Please design the piece that joins the tip of a push chain to a window sash. Take the axis of the chain's M4 end screw as datum.

The chain ends in two parallel steel plates, 6.9 mm over their outer faces, with a spacer between them. Their square ends reach 6.35 mm forward of the datum and should pass on the push. An M4 countersunk screw and a lock nut cross the plates. The sash hangs on a 4 mm pin 13.5 mm forward of the datum, at right angles to the screw, between two ears 49.6 mm apart. The sash swings 30 degrees each way about it; its face is 13 mm beyond the pin, and fixing screws there stand up to 6.7 mm high from that face. When the chain is in, a fixed bezel lies 5.5 mm behind the datum.

Load is 610 N, push or pull. The part is in sight and meets condensation. We need 20,000 a year.

The fork, the eye and the outer shape are all constant along the sash pin. I therefore extrude the section in 6063-T6, saw it to 49 mm and anodise it black. That length leaves 0.3 mm at each ear, so the pin is loaded close to its supports.

An extruded slot would not be true enough for the plates. It is extruded with stock and milled to 6.95 mm, 0.05 more than the chain. Its floor lies 6.38 mm from the screw, so the plates' square ends push on it and the screw is spared. In a pull the screw bears on both arms, each 3.3 mm thick. Beside the countersink 1.7 mm of straight hole is left: 305 / (4 x 1.7) = 45 MPa, which is low for this alloy.

The eye has a radius of 5.5 mm and clears the fixing screws. Its 5 mm bore is loose on the pin, so a slightly skewed bracket doesn't bind. The back ends 5.45 mm from the screw, just short of the bezel.

CAD program (build123d, mm):

```python
"""Chain head."""

import math
from build123d import *

CLEAR = {2.2: 2.5, 2.5: 2.9, 3: 3.4, 4: 4.3}  # clearance holes
FLAT_HEAD = {3: 5.6, 4: 7.6}  # DIN 965 screws
SUNK = 0.5  # M3 heads lie below faces that something slides over
CSK = {3: FLAT_HEAD[3] + 2 * SUNK, 4: FLAT_HEAD[4]}
HEAD_L = 49
HEAD_T = 13.6
FORK_BACK, FORK_FRONT = 5.45, 10  # from the head's screw
EYE_X, EYE_R, EYE_BORE = 13.5, 5.5, 5
PITCH = 12.7
PLATE_T = 1.2
ROLLER_L = 4.2
ROLLER_PLAY = 0.3
INNER_Z = (ROLLER_L + ROLLER_PLAY) / 2  # inner faces of the plates, from the chain's middle
CHAIN_BUSH_L = 2 * (INNER_Z + PLATE_T)  # pressed flush with both inner plates
FORK_GAP = CHAIN_BUSH_L + 0.05
FORK_FLOOR = PITCH / 2
CUT = Mode.SUBTRACT


def countersunk(plane, m, depth):
    with Locations(plane):
        CounterSinkHole(CLEAR[m] / 2, CSK[m] / 2, depth, 90)


def rounded_outline(corners, plane=Plane.XY):
    """The face inside corners (x, y, radius)."""
    edges, ends = [], []
    for before, (x, y, r), after in zip([corners[-1], *corners], corners, [*corners[1:], corners[0]]):
        at = Vector(x, y)
        back, on = (Vector(*before[:2]) - at).normalized(), (Vector(*after[:2]) - at).normalized()
        half = math.radians(back.get_angle(on)) / 2
        start, end = at + back * (r / math.tan(half)), at + on * (r / math.tan(half))
        if r:
            edges.append(Edge.make_three_point_arc(start, at + (back + on).normalized() * (r / math.sin(half) - r), end))
        ends.append((start, end))
    edges += [Edge.make_line(a[1], b[0]) for a, b in zip(ends, [*ends[1:], ends[0]]) if (a[1] - b[0]).length > 1e-6]
    face = Face(Wire(edges))
    return plane * (face if face.normal_at().Z > 0 else -face)


def head_section(stock=0.0):
    """A fork for the first link, and an eye for the sash pin. The fork is extruded with stock, and milled."""
    top, gap, floor = HEAD_T / 2, FORK_GAP / 2, FORK_FLOOR + 0.03
    half = [(floor - stock, gap - stock, stock), (0.8 + stock - FORK_BACK, gap - stock, stock), (-FORK_BACK, gap + 0.8, 0.4), (-FORK_BACK, top, 0.6),
            (FORK_FRONT, top, 0.6), (FORK_FRONT + 0.3, top - 1.1, 0.3), (FORK_FRONT + 1.8, top - 1.1, 0.5), (FORK_FRONT + 2.2, gap + 0.5, 0)]
    with BuildSketch() as section:
        add(rounded_outline(half + [(x, -y, r) for x, y, r in half[::-1]]))
        with Locations((EYE_X, 0)):
            Circle(EYE_R)
            Circle(EYE_BORE / 2, mode=CUT)
    return section.sketch.face()


with BuildPart() as head:
    extrude(Plane.XZ * head_section(), HEAD_L / 2, both=True)
    countersunk(Plane.XY.offset(HEAD_T / 2), 4, HEAD_T)

result = head.part
```
